Please design the conductor that joins one screw clamp of a relay socket to its blade contact. It carries 10 A at 250 V, in still air at 55 °C.

The origin is the screw's axis on the clamp's front face; x points to the socket's middle, y to the relay, z to the front, in mm. An M3 screw passes through. A 6 mm square washer presses the wire on the front face with 1,700 N, and a square nut, 5.5 wide, pulls from behind. The pocket round them is 6.25 square.

The contact is a bronze U, 0.4 thick, to be welded on a front-facing seat at x 4.2, y 10.8, z -10.5; its flat foot is 1.4 long in y. The next circuit's conductor is 2.2 wide and runs along x 7.2 as far as y 5.7. Walls part the two beside the pad and beyond y 4.5; in between, keep 4 mm from it. We need 500,000 a year.

10 A over a short way needs little section but good conductivity, and the shape needs tight bends. Brass C260, 0.8 thick, does both, and a progressive die makes it in one piece. It is tinned.

The pad is 6 x 5.6 with a 3.2 hole, so the washer bears on nearly its whole area and the thread runs free. Beyond the pad the strip is 2.2 wide, or 1.76 mm². It turns down 3.8 from the screw, drops 10.5 to the seat's level and turns again. Both bends have a 0.65 inner radius, 0.8 of the thickness.

The run lies at x 0.6. That leaves 7.2 - 0.6 - 2.2 = 4.4 to the next conductor and shortens the later jog to 3.6. It ends 1 past the contact's middle, to back the weld. Over about 23 mm the resistance is 6.2e-8 x 0.023 / 1.76e-6 = 0.8 milliohm, or 0.08 W at 10 A.

CAD program (CadQuery, mm):

```python
"""Strip 1. The conductor of terminal 1, from its pad to its receptacle's seat.

The origin and z are the brief's, but x points away from the socket's middle and y away from the relay.
"""

import cadquery as cq

WIDTH = 30
FACE = 29.5
HIGH = 40
BLADE_X = 4.4 * 1.5
NC_ROW = 47.3
X1, X2 = [7.2 * k for k in (1.5, 0.5)]
Y_NC = 58.7
PAD_SINK = 9.5
PAD = 5.6
PAD_W = 6
PAD_HOLE = 3.2
STRIP_T, STRIP_W, STRIP_R = 0.8, 2.2, 0.65
SEAT, DROP_AT, SEAT_END = FACE - PAD_SINK, 3.8, 1
APART = 4.4  # strips with no unbroken wall between them: 4 of creepage, and their play
INNER = (APART + STRIP_W) * 0.5
NC_TURN = 53
IN_COLUMN = 50.6  # where a lane has reached its blade's column
FOOT_AT = 0.6


def band(points, width):
    """A band of even width along a line, with mitred corners."""
    points = [cq.Vector(*p) for p in points]
    ways = [(b - a).normalized() for a, b in zip(points, points[1:])]
    normals = [cq.Vector(-d.y, d.x) for d in ways]
    mitres = [(a + b) * (width / 2 / (1 + a.dot(b))) for a, b in zip(normals[:1] + normals, normals + normals[-1:])]
    sides = [p - m for p, m in zip(points, mitres)] + [p + m for p, m in zip(points, mitres)][::-1]
    return [(p.x, p.y) for p in sides]


def folded(line, thickness, radius):
    """A bent strip, from its middle line in y and z: pad, drop to its layer, run."""
    (_, top), (drop, _), (_, low), _ = line
    t = thickness / 2
    near = cq.selectors.NearestToPointSelector
    return (
        cq.Workplane("YZ", origin=(-WIDTH, 0, 0))
        .polyline(band(line, thickness)).close()
        .extrude(2 * WIDTH)
        .edges(near((0, drop - t, top + t)) + near((0, drop + t, low - t)))
        .fillet(radius + thickness)
        .edges(near((0, drop + t, top - t)) + near((0, drop - t, low + t)))
        .fillet(radius)
    )


# the pad
x, y, z = X1, Y_NC, HIGH - PAD_SINK

# A strip's way in plan, from its pad to under its receptacle.
lane_x = X2 + 2 * INNER
lane_end = NC_ROW + FOOT_AT - SEAT_END
lane = [(lane_x, Y_NC), (lane_x, NC_TURN), (BLADE_X, IN_COLUMN), (BLADE_X, lane_end)]

# A strip's middle line from the side: pad, drop to its layer, run to the seat.
fold_line = [(y + PAD / 2, z), (y - DROP_AT, z), (y - DROP_AT, SEAT), (lane_end, SEAT)]

# Pad and lane of a strip, about its screw.
strip_plan = (
    cq.Workplane("XY", origin=(0, 0, -HIGH))
    .rect(PAD_W, PAD)
    .extrude(2 * HIGH)
    .polyline(band([(a - x, b - y) for a, b in lane], STRIP_W)).close()
    .extrude(2 * HIGH)
    .edges("|Z")
    .fillet(STRIP_T / 2)
)

strip = (
    folded([(a - y, b - z - STRIP_T / 2) for a, b in fold_line], STRIP_T, STRIP_R)
    .intersect(strip_plan)
    .faces(">Z")
    .workplane(origin=(0, 0, 0))
    .hole(PAD_HOLE)
)

result = strip
```
